Wanted: the drive-end lifting point of an alternator, 300 a year. The machine weighs about 770 kg and is lifted level by two points under a spreader beam, before the air cleaner is mounted above it.

The part stands on top of the alternator's barrel, a steel cylinder 554 mm across with a 6 mm wall. It stands crosswise to the shaft, with its rear face 640 mm from the outer face of the barrel's rear ring, and is centred over the shaft axis. The hook needs a 38 mm eye, 322 mm above the axis, which is 45 mm above the barrel's crown.

This point is the nearer one to the centre of mass and takes up to two thirds of the weight; with a factor of two for the crane's jerk, that is 10 kN straight up. The thin wall must not be pulled at one spot. Afterwards the lug remains on the set, next to a running engine.

The barrel wall is only 6 mm, so the lug has to spread its pull. It is a 10 mm S235 plate, laser-cut, welded to the barrel and painted with it.

The lower edge is cut to the barrel's 277 mm radius and fits without a gap. The outline widens from a 35 mm radius round the eye to a foot about 113 mm wide. The weld then carries 10,000 / 113 = 88 N per millimetre of foot.

Beside the 38 mm eye about 37 mm of width remains in total, so the tension is 10,000 / (37 x 10) = 27 MPa. Above the eye there is 16 mm of plate.

The eye's lower edge is 26 mm above the barrel's crown, which leaves the hook room to pass. Since the pull is vertical and lies in the plate's own plane, the lug needs no side rib.

The lug stays on a finished set of about 2,200 kg, nearly three times the 770 kg that the two points are meant for together, and a plain plate would not say so. Its rear face, away from the engine, is therefore stamped "ALTERNATOR ONLY" before the lug is welded on. The letters are 6 mm high, in a line 81 mm long that keeps 10 mm from the eye and from the barrel's crown. They are 0.5 mm deep, so that they stay legible under 0.1 mm of paint. The plate is 99 mm wide there and keeps 9.5 mm behind the letters, so the tension is 10,000 / (99 x 9.5) = 11 MPa, less than beside the eye. The 770 kg is left off the stamp: it would be read as this lug's own limit, and its share is only two thirds of that, about 513 kg.

The model, in build123d:

```python
"""Barrel lug."""

import math
from functools import cache
from build123d import *

SAE_D = 554
BARREL_D = SAE_D
ADD = Mode.ADD
CUT = Mode.SUBTRACT
X = Vector(1, 0, 0)


def polar(r, angle):
    return r * math.cos(math.radians(angle)), r * math.sin(math.radians(angle))


def outline(corners):
    """A polygon; a third number rounds that corner."""
    with BuildSketch() as sketch:
        Polygon(*[c[:2] for c in corners], align=None)
        for u, v, r in (c for c in corners if len(c) > 2):
            fillet(sketch.vertices().sort_by_distance((u, v, 0))[0], r)
    return sketch.sketch


def belted(circles):
    """The outline that a band takes round circles (u, v, r), listed counter-clockwise; one with a negative radius presses on its back."""
    following = circles[1:] + circles[:1]
    leave = [math.degrees(math.atan2(b[1] - a[1], b[0] - a[0]) - math.acos((a[2] - b[2]) / math.dist(a[:2], b[:2]))) for a, b in zip(circles, following)]

    def on(c, angle):
        return Vector(*c[:2]) + Vector(*polar(c[2], angle))

    with BuildSketch() as sketch:
        with BuildLine():
            for c, after, a, b in zip(circles, following, leave[-1:] + leave, leave):
                ThreePointArc(on(c, a), on(c, a + ((b - a) % 360 - 360 * (c[2] < 0)) / 2), on(c, b))
                Line(on(c, b), on(after, b))
        make_face()
    return sketch.sketch


def shaped(section):
    return outline(section) if isinstance(section, list) else section


def along_x(section, x0, x1, mode=ADD):
    """Extrudes a section drawn in (y, z)."""
    extrude(Plane.YZ.offset(x0) * shaped(section), x1 - x0, dir=X, mode=mode)


def bosses(d, places, way, length, mode=ADD):
    add([Solid.make_cylinder(d / 2, length, Plane(p, z_dir=way)) for p in places], mode=mode)


def holes(d, places, way, depth):
    bosses(d, places, way, depth, CUT)


LIFT_LUG_T = 10
LIFT_EYE = (70, 38)
STAMP_PITCH, STAMP_GRID, STAMP_GROOVE = 5.5, (1.6, 2.6), (0.8, 0.5)  # from letter to letter; from key to key; wide, deep
STROKES = {"A": "14863 46", "E": "9713 45", "L": "713", "N": "1739", "O": "13971", "R": "17964 53", "T": "79 82", "Y": "759 52", " ": ""}  # over the keys of a number pad, 7 at the upper left


def stamp(text, z):
    """Letters 6 high in the face x = 0, to be read from behind; z is the middle of their line"""
    wide, deep = STAMP_GROOVE

    def on(n, key):
        row, column = divmod(int(key) - 1, 3)
        return Vector(0, STAMP_PITCH * ((len(text) - 1) / 2 - n) - STAMP_GRID[0] * (column - 1), z + STAMP_GRID[1] * (row - 1))

    def groove(a, b):
        way = (b - a).normalized()
        corner = a - (way + X.cross(way)) * (wide / 2)
        return Solid.make_box((b - a).length + wide, wide, deep, Plane(corner, x_dir=way, z_dir=X))

    add([groove(on(n, a), on(n, b)) for n, letter in enumerate(text) for path in STROKES[letter].split() for a, b in zip(path, path[1:])], mode=CUT)


@cache
def make_barrel_lug():
    """The second lifting point, at the drive end; from its own rear face, on the shaft's axis"""
    eye_z = BARREL_D / 2 + 45
    with BuildPart() as part:
        along_x(belted([(0, BARREL_D / 2 - 40, 65), (0, eye_z, LIFT_EYE[0] / 2)]), 0, LIFT_LUG_T)
        holes(BARREL_D, [(0, 0, 0)], X, LIFT_LUG_T)
        holes(LIFT_EYE[1], [(0, 0, eye_z)], X, LIFT_LUG_T)
        stamp("ALTERNATOR ONLY", BARREL_D / 2 + 13)  # midway between the barrel's crown and the eye
    return part.part


result = make_barrel_lug()
```
